- Takes the clamp screw that locks the hand-set neck of a small robot.
- It lies on the flat side of the neck link, which is 12 mm wide there.
- The M4 countersunk screw comes through the link from the other side and stands 9 mm out of this face, square to it.
- Clamp force: about 2 kN. It is loosened and tightened whenever the head is reset.
- Room: the head's shell leaves 11 mm above the link's face. Along the link, the hinge pins lie 24.5 mm to each side of the screw.
- It is in plain view, in a dry room.
- 60 a year.

A standard M4 nut would do the job, but it is only about 3 mm high and the neck is in plain view. I make a long flat nut that matches the link, milled from 6061 plate.

It is 21 × 12 mm, as wide as the link, with 2.5 mm corners, and ends well short of the hinge pins. Two slots of 3.6 × 8 mm go through it, one on each side of the thread.

The height is 8 mm, twice the thread's diameter, because an aluminium thread that is used often needs length. At 2 kN the thread's shear area, about half of π × 4 × 8 = 100 mm², sees 40 MPa. The screw's 9 mm fill the thread and stand out by 1 mm. Nut and screw end stay within the 11 mm under the shell.

The part in CadQuery (millimetres):

```python
"""Neck nut."""

import cadquery as cq

nut = (
    cq.Workplane("XY")
    .rect(21, 12)
    .extrude(8)
    .edges("|Z")
    .fillet(2.5)
)

slots = (
    cq.Workplane("XY")
    .pushPoints([(-6.5, 0), (6.5, 0)])
    .slot2D(8, 3.6, 90)
    .extrude(8)
)
hole = cq.Workplane("XY").circle(4 / 2).extrude(8)

result = nut.cut(slots).cut(hole)
```
